A small camera hangs between two standoffs in a drone's nose, and this piece joins it to one of them. The same piece, turned over, must serve the other side, so we need 6,000 a year.

Datum: the standoff's axis at mid height, x away from the camera, y forward, z up. The standoff is 5 mm across, knurled, and 20 mm long between two flat plates. The camera's flat side lies at x = -4. Its M2 screw is at y = -4.5, z = 0, with a 4 mm head, and is driven from the +x side. The camera tilts about that screw and is held by its friction.

The piece should push on by hand, stay put, and turn on the standoff while the camera goes in. It must survive hard landings outdoors. Our moulds open in one straight line, without slides.

A plain sleeve would need a core along the standoff, while the screw hole runs across it, and so a slide. I split the grip instead: two straps, each up to 5 mm high, hook round the outer side of the standoff at top and bottom, and a cheek bears on the inner side between them. The cheek is open behind each strap, so the mould can form the bore with a straight pull along x. The strap legs spread by 3 degrees of draft.

TPU suits this because it stretches and survives knocks. The bore is 4.85 mm on a 5 mm standoff, a light grip that still lets the bracket turn.

The bracket is 20 mm long, so the two plates fix its height. It is symmetric about mid height and fits either side when turned over. Cheek and straps are about 1.6 mm thick. A tapered wing carries the 2.2 mm screw hole, with a 3.5 mm radius round it. On its way in, the screw head passes the standoff with no nominal gap.

CAD program (build123d, mm):

```python
"""Camera bracket. Origin on the standoff's axis, at mid height; the camera lies against the face at -x. Turned over, it is the left one.
The cheek is open behind each strap, so that two mould halves form the bore; the camera screw lies between the straps."""

import math
from build123d import *

NOSE_POST_X = 27 / 2
LEAD_IN = 0.3
POST_D = 5
POST_L = 20
CAMERA_W, CAMERA_HOLE, CAMERA_HEAD_D = 19, 2.2, 4  # 19 mm micro FPV camera, one M2 screw a side; its lens of 14 ends up to 15 ahead of the screws
TILT_AXIS_BEHIND = (POST_D + CAMERA_HEAD_D) / 2  # of the standoff, so that screw and driver pass it
STRAP_R = NOSE_POST_X - CAMERA_W / 2
STRAP_BORE, STRAP_L = POST_D - 0.15, 5  # two soft straps hold the cheek lightly against the knurl
BRACKET_L = POST_L  # shut in between the plates, which set the height of the tilt axis
CHEEK_T, STRAP_Z = STRAP_R - STRAP_BORE / 2, BRACKET_L / 2 - STRAP_L
CHEEK_R, CHEEK_FLANK = 3.5, 60  # round the camera screw
DRAFT = 3  # enough for the mould's halves to shut on each other


def sin(degrees):
    return math.sin(math.radians(degrees))


def tan(degrees):
    return math.tan(math.radians(degrees))


def flip_y(corners):
    """The same corners across the x axis, in the order that continues the outline."""
    return [(x, -y, r) for x, y, r in reversed(corners)]


def outline(corners):
    """A sketch through corners (x, y, radius), anticlockwise."""
    with BuildSketch(mode=Mode.PRIVATE) as shape:
        with BuildLine():
            FilletPolyline(*[(x, y) for x, y, _ in corners], radius=[r for _, _, r in corners], close=True)
        make_face()
    return shape.sketch


def u_shape(radius):
    """A sketch round the standoff's axis, whose legs spread by the draft toward the camera."""
    point = radius / sin(DRAFT)
    leg = [(-STRAP_R, (point + STRAP_R) * tan(DRAFT), 0)]
    return outline([(point, 0, radius), *leg, *flip_y(leg)])


def strap_side():
    """A sketch of the upper strap with its drafted ends, seen along y."""
    face = CHEEK_T - STRAP_R
    with BuildSketch(mode=Mode.PRIVATE) as shape:
        Polygon((STRAP_R, STRAP_Z + (STRAP_R - face) * tan(DRAFT)), (STRAP_R, BRACKET_L / 2 - 2 * STRAP_R * tan(DRAFT)), (-STRAP_R, BRACKET_L / 2),
                (-STRAP_R, STRAP_Z), (face, STRAP_Z), align=None)
    return shape.sketch


point = TILT_AXIS_BEHIND + CHEEK_R / sin(CHEEK_FLANK)
root = [(-STRAP_R, (point - STRAP_R) * tan(CHEEK_FLANK), 0)]
wing = outline([(-point, 0, CHEEK_R), *flip_y(root), *root])
with BuildPart() as bracket:
    extrude(u_shape(STRAP_R), amount=BRACKET_L / 2)
    with BuildSketch(Plane.XZ):
        add(strap_side())
        with Locations((-STRAP_R, 0)):
            Rectangle(CHEEK_T, STRAP_Z, align=(Align.MIN, Align.MIN))
    extrude(amount=2 * STRAP_R, both=True, mode=Mode.INTERSECT)
    with BuildSketch(Plane.XY.offset(STRAP_Z)):
        add(u_shape(STRAP_BORE / 2))
    extrude(amount=STRAP_L, mode=Mode.SUBTRACT)
    end = bracket.faces().sort_by(Axis.Z)[-1]
    chamfer(end.edges().sort_by_distance((0, 0, BRACKET_L / 2))[:3], LEAD_IN)
    mirror(about=Plane.XY)
    with BuildSketch(Plane.YZ.offset(-STRAP_R)):
        add(wing)
    extrude(amount=CHEEK_T)
    with Locations(Location((-STRAP_R, -TILT_AXIS_BEHIND, 0), (0, -90, 0))):
        Hole(CAMERA_HOLE / 2)

result = bracket.part
```
